This is the upright on the opening side of a framed glass door, 396 mm wide and 1,127 mm high, for a traditional cream cabinet; 4,000 are needed a year. It joins a top and a bottom rail at the door's corners and holds one long edge of a toughened pane, 4 mm thick and 983 mm high, whose edge lies 72 mm in from the door's outer edge. Two bought clips press the pane forward from behind, with 4 mm screws 560 mm apart about the middle, 56 mm in from the outer edge; the clips' toes reach 5 mm into the frame, and no glass may touch a hard edge.

The pane needs a ledge in front and room behind. A rebate 9 mm deep takes the 4 mm glass and the clip's 5 mm toe. It starts 70 mm in, which leaves the glass 2 mm of room at its edge and 7 mm of overlap on a stile 79 mm wide.

I choose MDF, because it takes a crisp moulding and paints evenly. The section rises from a 17 mm outer bead to a 19 mm crown and falls to a 16 mm inner bead, and it is constant along the strip so that it can be moulded in straight passes. The clip screws enter 13 mm deep holes under the crown, clear of the narrow quirk beside the inner bead.

Both ends are mitred at 45 degrees, so the moulding turns the corner. Two 6 mm dowels in each glued joint sit 8 mm from the back, clear of profile and rebate.

The part in CadQuery (millimetres):

```python
"""Door stile, lying along x on its back: x = 0 at mid-height, y = 0 at the door's outer edge, z = 0 at the back."""

import math

import cadquery as cq

HEIGHT = 1253
EASE_R = 1  # board edges that a hand meets
BOARD = 16
TOP_T = 22
GLIDE_H, PLINTH_H = 3, 77
CASE_Z, TOP_Z = GLIDE_H + PLINTH_H + BOARD, HEIGHT - TOP_T
CASE_H = TOP_Z - CASE_Z
PIN_D = 6
DOWEL_L = 30
PIN_DEPTH = DOWEL_L / 2 + 0.5
SCREW_PILOT = 2.8
SCREW_DEPTH = 13
GAP = 4
FRONT_T = 19
PANEL_T = 9
DOOR_H = CASE_H - 2 * GAP
WIDE = 79
BEAD_W, BEAD_T, BEAD_R, QUIRK_W, QUIRK_D, CROWN_RUN = 18, 17, 6, 2.4, 1.8, 11
INNER_W, INNER_T, SMALL_R, LIP_W, LIP_T = 10, 16, 2, 4, 13
REBATE = 9
PIN_T = 8
PIN_US = {WIDE: (24, 54)}
CLIP_U = 56
CLIP_PITCH = 560


def frame_lines(width):
    """Where the band begins and ends, and where the lip begins."""
    return BEAD_W + QUIRK_W, width - LIP_W - INNER_W - QUIRK_W, width - LIP_W


def frame_section(width, length):
    """Outer bead, quirk, crowned band, quirk, inner bead and lip, over a rebate."""
    band_a, band_b, lip = frame_lines(width)
    inner, rebate = band_b + QUIRK_W, width - REBATE
    rise = FRONT_T - BEAD_T
    crown_r = (CROWN_RUN**2 + rise**2) / (2 * rise)
    half = math.asin(CROWN_RUN / crown_r) / 2
    mid_run = CROWN_RUN - crown_r * math.sin(half)
    mid_t = FRONT_T - crown_r * (1 - math.cos(half))
    return (
        cq.Workplane("YZ", origin=(-length / 2, 0, 0))
        .moveTo(0, 0)
        .lineTo(0, BEAD_T)
        .lineTo(BEAD_W, BEAD_T)
        .lineTo(BEAD_W, BEAD_T - QUIRK_D)
        .lineTo(band_a, BEAD_T - QUIRK_D)
        .lineTo(band_a, BEAD_T)
        .threePointArc((band_a + mid_run, mid_t), (band_a + CROWN_RUN, FRONT_T))
        .lineTo(band_b - CROWN_RUN, FRONT_T)
        .threePointArc((band_b - mid_run, mid_t), (band_b, BEAD_T))
        .lineTo(band_b, INNER_T - QUIRK_D)
        .lineTo(inner, INNER_T - QUIRK_D)
        .lineTo(inner, INNER_T)
        .lineTo(lip, INNER_T)
        .lineTo(lip, LIP_T)
        .lineTo(width, LIP_T)
        .lineTo(width, PANEL_T)
        .lineTo(rebate, PANEL_T)
        .lineTo(rebate, 0)
        .close()
    )


def strip(length, width):
    # moulding, cut overlong and then mitred at both ends
    blank = length + 2 * width
    moulding = frame_section(width, blank).extrude(blank)
    for (y, z), radius in (((0, BEAD_T), BEAD_R), ((0, 0), EASE_R), ((width - LIP_W, INNER_T), SMALL_R)):
        moulding = moulding.edges("|X").edges(cq.selectors.NearestToPointSelector((0, y, z))).fillet(radius)

    low, high = -1, width + 1
    mitres = (
        cq.Workplane("XY")
        .polyline([
            (-length / 2 + low, low),
            (length / 2 - low, low),
            (length / 2 - high, high),
            (-length / 2 + high, high),
        ])
        .close()
        .extrude(FRONT_T + 1, both=True)
    )
    moulding = moulding.intersect(mitres)

    # dowel holes, square to the mitres
    for s in (-1, 1):
        for u in PIN_US[width]:
            face = cq.Plane(origin=(s * (length / 2 - u), u, PIN_T), xDir=(0, 0, 1), normal=(s, 1, 0))
            moulding = moulding.copyWorkplane(cq.Workplane(face)).hole(PIN_D, PIN_DEPTH)
    return moulding


clip_holes = (
    cq.Workplane("XY")
    .pushPoints([(s * CLIP_PITCH / 2, CLIP_U) for s in (-1, 1)])
    .circle(SCREW_PILOT / 2)
    .extrude(SCREW_DEPTH)
)
stile = strip(DOOR_H, WIDE).cut(clip_holes)

result = stile
```
